Job: the hollow spindle of a robot joint's motor, 2800 rpm, 16 N m at peak. A 38 mm tube runs through it. Heights z are from the joint's output face:

- 101 to 123: reducer input, bore 56.06 with flats 52.1 apart
- 130 to 138: lip seal for a 65 mm shaft, grease in front
- 143 to 153: ball bearing 65 x 85 x 10, fitted from the front; a spring pushes it rearward with 230 N
- 166 to 213: magnet ring, 72 bore, fitted from the rear
- 230.5 to 239.5: ball bearing 55 x 72 x 9, which must locate the spindle both ways
- 242.5 to 275.5: brake disc, bore 54.06, flats 51.1 apart
- 275.5 to 280.5: encoder ring, 50.5 bore
- 276.5 to 280.5: seal, 47 mm outside, 4 wide, turning with the spindle on the tube

Between rear bearing and brake disc, stay within 63 mm diameter. We need 400 a year.

Everything is threaded on from one end or the other, so the diameters fall from a collar in the middle. It is turned from 42CrMo4, with milled flats, a hardened seal track and ground journals.

The 43 mm bore leaves 2.5 mm round the tube. Under the brake's flats the wall is still 4 mm, and 16 N m gives only about 1.2 MPa of shear there.

The seal's track is 64.9 mm, 0.1 under the bearing's bore, so the front bearing passes it without scratching. It is then pressed onto a 65.005 mm journal against a 69 mm shoulder. The magnets stop on the 76 mm collar at z = 166 and are bonded to a 71.97 mm seat.

The rear bearing sits between a 59 mm shoulder and a snap ring, whose groove is 1.6 mm wide and 53.8 mm at its floor. So it alone takes thrust both ways.

Flats 52 and 51 mm apart drive reducer and brake. The tail is bored to 47 mm for the inner seal.

CAD program (build123d, mm):

```python
"""Large rotor shaft."""

import math
from dataclasses import dataclass
from typing import NamedTuple
from build123d import *

class Ring(NamedTuple):
    """Screws or pins of one size, evenly spaced on a circle."""
    count: int
    size: float
    circle: float
    start: float = 0
    length: float = 0

    @property
    def angles(self):
        return [self.start + 360 * k / self.count for k in range(self.count)]

    @property
    def at(self):
        return [polar(self.circle / 2, a) for a in self.angles]


class Holes(NamedTuple):
    """Like holes in one face, whose z points out of the metal. kind: drill, tap or ream; sink: a counterbore's diameter and depth; cone: a countersink's diameter;
    fine: a thread's pitch, if it isn't coarse; run_out: pitches of drilled hole under a blind thread; edge: the break at a mouth that a hand meets."""
    name: str
    kind: str
    face: Plane
    at: list
    d: float
    depth: float
    through: bool = True
    sink: tuple = ()
    cone: float = 0
    fine: float = 0
    run_out: float = 3
    edge: float = 0

    @property
    def mouth(self):
        return self.sink[0] if self.sink else self.d

    @property
    def pitch(self):
        return self.fine or PITCH.get(self.d, 0)


def polar(radius, angle):
    return radius * math.cos(math.radians(angle)), radius * math.sin(math.radians(angle))


def bottom(z):
    return Plane((0, 0, z), (1, 0, 0), (0, 0, -1))


PITCH = {3: 0.5, 4: 0.7, 5: 0.8, 6: 1, 8: 1.25, 10: 1.5}
TAP_DRILL = {3: 2.5, 4: 3.3, 5: 4.2, 6: 5, 8: 6.8, 10: 8.5}
DRILL_POINT = 140
BOND_GAP = 0.03  # off the shaft, for retaining compound
BEARING_FIT = 0.005  # on a ground journal, k5; the rotor's bearings have C3 clearance, of which 0.015 or more is left on average
TRACK_RELIEF = 0.1  # off a seal's track that a bearing passes on its way to its journal
LEAD_IN = 0.5
SPIGOT = 3
BOARD_LIFT = 3
CARRIER_T = 6
BOARD_SCREW = 10
HEAD_T = 4.7
TRACK_GAP = 0.8
CLIP_T = 1.5
CLIP_GROOVE = (1.2, 1.6)
SHIM_T, BOSS_DEPTH = 0.2, 3  # the friction shim under a flexspline, and how far flexspline and circular spline enter their bearing
OLDHAM_T = 4
OLDHAM_FLANGE = 2
TAIL_SEAL_W = 4
TIE_T = 1
TIE_BACK = 5


class Harness(NamedTuple):
    """The two bus wires, the earth wire and the sleeve of signal cores. grommet: the hole for theirs."""
    name: str
    bus: float
    pitch: float
    grommet: float
    signal: float = 4

    @property
    def wires(self):
        """Use and pin -> diameter, place in a row, and place in the square bundle that fills a bore."""
        uses, unit = (("bus", -1), ("bus", 0), ("bus", 1), ("signal", 0)), self.pitch / math.sqrt(20)
        return {use: (self.bus if use[0] == "bus" else self.signal, k * self.pitch / 2, (k * unit, v * unit)) for use, k, v in zip(uses, (-3, -1, 1, 3), (1, -3, 3, -1))}

    @property
    def half(self):
        """Of the row's width."""
        return 1.5 * self.pitch + self.bus / 2


THICK = Harness("Large", 6.2, 7.5, 22)


class Plug(NamedTuple):
    """A keyed socket on a board, with its plug. hole: what the board has for a power socket's pin."""
    pins: int
    pitch: float
    length: float
    width: float
    height: float
    hole: float = 0

    @property
    def pins_at(self):
        return [((k - (self.pins - 1) / 2) * self.pitch, 0) for k in range(self.pins)]


PLUGS = {
    "Large bus plug": Plug(3, 9, 27, 10, 20, 4.5), "Large motor plug": Plug(3, 7.5, 24, 9, 20, 3.4),
    "Small bus plug": Plug(3, 6, 18, 7, 14, 3), "Small motor plug": Plug(3, 4, 13, 5.5, 14, 1.8),
    "Signal plug": Plug(10, 2, 12, 8.3, 11.6), "Encoder plug": Plug(7, 1.25, 12, 4.5, 7), "Brake plug": Plug(2, 2, 6, 4.5, 8), "Sensor plug": Plug(2, 1.25, 4.3, 3.2, 7),
}


@dataclass(frozen=True, eq=False)
class Board:
    """A drive board and the encoder under it. sockets: use -> plug, x, y, angle of its row of pins."""
    name: str
    d: float
    bore: float
    posts: Ring
    head_d: float
    head_bore: float
    head_screws: Ring
    tracks: tuple  # outside of the output's ring, inside and outside of the motor's
    pad: tuple  # under the bridge: from x to x, and its width
    branch: Harness
    sockets: dict


LARGE_BOARD = Board("Large", 146, 44, Ring(4, 4, 132, 45, BOARD_SCREW), 104, 52, Ring(4, 3, 90, 45, 6), (70, 76, 96), (-61, -26, 68), THICK, {
    "bore bus": ("Large bus plug", -4, 46, 0), "bore signal": ("Signal plug", 18, 46, 0),
    "branch bus": ("Large bus plug", 39, -4, 90), "branch signal": ("Signal plug", 39, 18, 90),
    "motor": ("Large motor plug", -54, 0, 90), "brake": ("Brake plug", -16, -57, 0), "sensor": ("Sensor plug", 0, -57, 0), "encoder": ("Encoder plug", 16, -57, 0),
    "monitor encoder": ("Encoder plug", 10, 59, 0)})


@dataclass(eq=False)
class Drive:
    """One size of joint. z runs from the face of the link that its output is bolted to toward the lid."""
    name: str
    ratio: int
    rated: int
    peak: int
    speed: int
    # output flange, its seal, and the bolts from the reducer's output into it
    pilot: float
    flange: float
    flange_t: float
    flange_screws: Ring
    dowel: Ring
    seal_w: float
    land: float
    hub: float
    output_bolts: Ring
    # the housing's front bore and ledge, and the reducer in them
    bore: float
    ledge_bore: float
    z_ledge: float
    ledge_t: float
    case_screws: Ring
    z_motor: float
    gear_spigot: float
    cup: float  # the flexspline, or the cycloidal reducer's carrier
    cord: float
    gear_rings: tuple  # bores of the O-rings in the reducer's faces toward the ledge and toward the motor
    # output shaft and rotor shaft
    tube: float
    tube_bore: float
    shaft_bore: float
    front_bearing: tuple
    rear_bearing: tuple
    tail_bearing: tuple
    preload: tuple  # the wave spring's fitted and free height, and its force
    shaft_seal_w: float
    tail_seal: float
    # frameless motor and its case
    stator: float
    stack: float
    coil: float
    rotor: tuple
    case: float
    case_flange: float
    case_flange_t: float
    motor_screws: Ring
    plate: float
    plate_t: float
    plate_screws: Ring
    window: float  # between the rear plate's four legs
    lead: float
    lead_way: float
    # brake, encoder, board, and the harness in the bore
    brake: float
    brake_t: float
    brake_screws: Ring
    carrier: float
    board: Board
    harness: Harness
    # strain wave gears only
    cup_screws: Ring = None
    wave_screws: Ring = None

    def __post_init__(self):
        self.strain_wave = bool(self.cup_screws)
        self.z_out = self.flange_t + 1
        self.z_back = self.z_ledge + self.ledge_t
        self.z_hub = self.z_ledge - BOSS_DEPTH if self.strain_wave else self.z_out + 8
        self.z_cup = self.z_hub + SHIM_T
        self.z_seal = self.z_motor + SPIGOT + 1
        self.z_spring = self.z_seal + self.shaft_seal_w + 2
        self.z_front = self.z_spring + self.preload[0]
        self.z_room = self.z_front + self.front_bearing[2]
        self.z_stack = self.z_room + 2 + self.coil
        self.z_leads = self.z_stack + self.stack
        self.z_rear = self.z_leads + self.coil + 2
        self.z_end = self.z_rear + SPIGOT
        self.z_plate = self.z_end + self.plate_t
        self.z_brake = self.z_plate - 1.5
        self.z_bearing = self.z_brake - self.rear_bearing[2]
        self.z_disc = self.z_brake + 2 * CLIP_T
        self.z_ring = self.z_brake + self.brake_t + 1
        self.z_tail = self.z_ring + 5
        self.z_shim = self.z_tail + 1
        self.z_track = self.z_tail + 5
        self.z_support = self.z_track + TRACK_GAP
        self.z_tip = self.z_support + self.tail_bearing[2]
        self.z_carrier = self.z_support + HEAD_T
        self.z_deck = self.z_carrier + CARRIER_T
        self.z_board = self.z_deck + BOARD_LIFT
        self.z_nose = self.z_motor - 3 if self.strain_wave else self.z_motor - 24
        self.journal = self.tube - 1
        self.sleeve_seat = self.journal - 2
        self.track = self.front_bearing[0] - TRACK_RELIEF
        self.journals = (self.front_bearing[0] + BEARING_FIT, self.rear_bearing[0] + BEARING_FIT)
        self.clip = self.rear_bearing[0] - CLIP_GROOVE[0]
        self.brake_seat = self.rear_bearing[0] - 1
        self.brake_flats = self.brake_seat - 3
        self.ring_seat = self.brake_flats - 0.5
        self.nose = self.front_bearing[0] - 9
        self.nose_flats = self.nose - 4
        self.notch = 3 * PLUGS[self.board.sockets["motor"][0]].pitch + 1.5
        self.boss_t = self.cup_screws.size + 3.5 if self.strain_wave else 0
        self.legs = max(self.plate - 20, self.brake + 2)  # inside them
        self.carrier_screws, self.carrier_dowels = (Ring(count, 3, (self.plate + self.legs) / 2, start, length) for count, start, length in ((4, 35, 10), (2, 55, 2 * CARRIER_T)))
        self.way = (self.carrier + self.board.branch.bus) / 2 + 0.1  # where the branch's wires are tied to the carrier's edge
        self.tie_at = [(self.carrier / 2 - TIE_BACK, side * (self.board.branch.half + TIE_T / 2)) for side in (-1, 1)]


LARGE = Drive(
    "Large", ratio=185, rated=1500, peak=2500, speed=90,
    pilot=156, flange=200, flange_t=18, flange_screws=Ring(12, 10, 178, 0, 25), dowel=Ring(1, 8, 178, 15, 24), seal_w=12, land=148, hub=64, output_bolts=Ring(12, 10, 122, 15, 110),
    bore=220, ledge_bore=186, z_ledge=50, ledge_t=26, case_screws=Ring(12, 8, 203, 15, 35), z_motor=126, gear_spigot=160, cup=150, cord=1.5, gear_rings=(189, 162),
    tube=38, tube_bore=32, shaft_bore=43, front_bearing=(65, 85, 10), rear_bearing=(55, 72, 9), tail_bearing=(35, 44, 5), preload=(3, 6.5, 230), shaft_seal_w=8, tail_seal=47,
    stator=142, stack=45, coil=12, rotor=(72, 92), case=160, case_flange=185, case_flange_t=12, motor_screws=Ring(8, 6, 173, 22.5, 25),
    plate=160, plate_t=12, plate_screws=Ring(4, 4, 151, 18, 20), window=68, lead=5, lead_way=89.5,
    brake=122, brake_t=35, brake_screws=Ring(3, 5, 110, 90, 45), carrier=172, board=LARGE_BOARD, harness=THICK)


def half_section(corners):
    """The half section of a round piece: (diameter, z), with a third number for a chamfer, or a negative one for a radius."""
    with BuildSketch(Plane.XZ) as section:
        Polygon(*[(d / 2, z) for d, z, *_ in corners], align=None)
        for d, z, *edge in corners:
            if edge:
                corner = section.vertices().sort_by_distance((d / 2, z, 0))[0]
                chamfer(corner, edge[0]) if edge[0] > 0 else fillet(corner, -edge[0])
    return section.sketch


def square_section(bore, d, z0, z1):
    return [(bore, z0), (d, z0), (d, z1), (bore, z1)]


def drilled_depth(h):
    """How far the full diameter of the drill goes."""
    if h.through:
        return h.depth + 0.5
    return h.depth + {"tap": h.run_out * h.pitch, "ream": 0.6, "drill": 0}[h.kind]


def drill_size(h):
    return {"tap": h.d - h.fine if h.fine else TAP_DRILL.get(h.d), "ream": h.d - 0.2, "drill": h.d}[h.kind]


def hole_shape(h):
    """What drill, tap, reamer and counterbore take away; threads are plain, at their major diameter."""
    if h.sink:
        steps = [(h.sink[0], 1), (h.sink[0], -h.sink[1]), (h.d, -h.sink[1])]
    elif h.cone:
        steps = [(h.cone + 2, 1), (h.d, (h.d - h.cone) / 2)]
    else:
        steps = [(h.d + 2.6, 1), (h.d, -0.3)] if h.kind == "ream" else [(h.d, 1)]
    if h.edge:
        steps[:1] = [(h.mouth + 2 * (h.edge + 1), 1), (h.mouth, -h.edge)]
    end, core = drilled_depth(h), drill_size(h)
    if h.through:
        steps += [(h.d, -end), (0, -end)]
    else:
        steps += [(h.d, -h.depth), (core, -h.depth), (core, -end), (0, -end - core / 2 / math.tan(math.radians(DRILL_POINT / 2)))]
    return Solid.revolve(half_section([(0, 1), *steps]).face(), 360, Axis.Z)


def drill(*patterns):
    for h in patterns:
        shape = hole_shape(h)
        with Locations(h.face), Locations(*h.at):
            add(shape, mode=Mode.SUBTRACT)


def tapped(name, face, ring, through=0, passes=0):
    """Threads for a ring of screws: through that much metal, or blind and two pitches deeper than screws that first pass so far."""
    return Holes(name, "tap", face, ring.at, ring.size, through or math.ceil(ring.length - passes + 2 * PITCH[ring.size]), bool(through))


def rotor_shaft_section(j):
    """The rear bearing locates it both ways, between a shoulder and a snap ring; the front one floats on the wave spring."""
    (front, rear), seat = j.journals, j.rotor[0] - BOND_GAP
    ahead, behind = j.front_bearing[0] + 4, j.rear_bearing[0] + 4
    collar = max(ahead, j.rotor[0] + 4)
    nose = [(j.track, j.z_nose, LEAD_IN)] if j.strain_wave else [(j.nose, j.z_nose, 1), (j.nose, j.z_motor + 1), (j.track, j.z_motor + 1, 1)]
    shoulder = [(ahead, j.z_room), (ahead, j.z_room + 2), (collar, j.z_room + 2, 0.3)] if collar > ahead else [(collar, j.z_room, 0.3)]
    abutment = [(seat, j.z_leads + 2, LEAD_IN), (behind, j.z_leads + 2), (behind, j.z_bearing, 0.3)] if seat > behind + 1 else [(seat, j.z_bearing, 0.3)]
    return [(j.shaft_bore, j.z_nose, LEAD_IN), *nose, (j.track, j.z_spring), (front, j.z_spring + 1), (front, j.z_room), *shoulder, (collar, j.z_stack - 1, 0.3), (seat, j.z_stack - 1), *abutment,
            (rear, j.z_bearing), (rear, j.z_disc, 0.3), (j.brake_seat, j.z_disc), (j.brake_seat, j.z_ring, 0.3), (j.ring_seat - BOND_GAP, j.z_ring), (j.ring_seat - BOND_GAP, j.z_tail, 0.3),
            (j.tail_seal, j.z_tail, 0.3), (j.tail_seal, j.z_tail - TAIL_SEAL_W), (j.shaft_bore, j.z_tail - TAIL_SEAL_W)]


def rotor_shaft_flats(j):
    """Across, and from z to z: for the brake's hub, and for the cycloidal reducer's eccentric."""
    return [(j.brake_flats, j.z_disc, j.z_ring)] + ([] if j.strain_wave else [(j.nose_flats, j.z_motor - 2, j.z_nose)])


def rotor_shaft_holes(j):
    return [tapped("wave generator screws", bottom(j.z_nose), j.wave_screws, passes=wave_web(j))] if j.strain_wave else []


def wave_web(j):
    """The length of the wave generator's hub ahead of the rotor shaft: through the cam, the Oldham ring and its own flange."""
    return 2 * j.wave_screws.size + OLDHAM_T + OLDHAM_FLANGE


j = LARGE

with BuildPart() as shaft:
    revolve(half_section(rotor_shaft_section(j)), Axis.Z)
    revolve(half_section(square_section(j.clip, j.journals[1] + 2, j.z_brake, j.z_brake + CLIP_GROOVE[1])), Axis.Z, mode=Mode.SUBTRACT)
    for across, z0, z1 in rotor_shaft_flats(j):
        with Locations(*[(side * (across / 2 + 5), 0, (z0 + z1) / 2) for side in (-1, 1)]):
            Box(10, across, abs(z1 - z0), mode=Mode.SUBTRACT)
    drill(*rotor_shaft_holes(j))

result = shaft.part
```
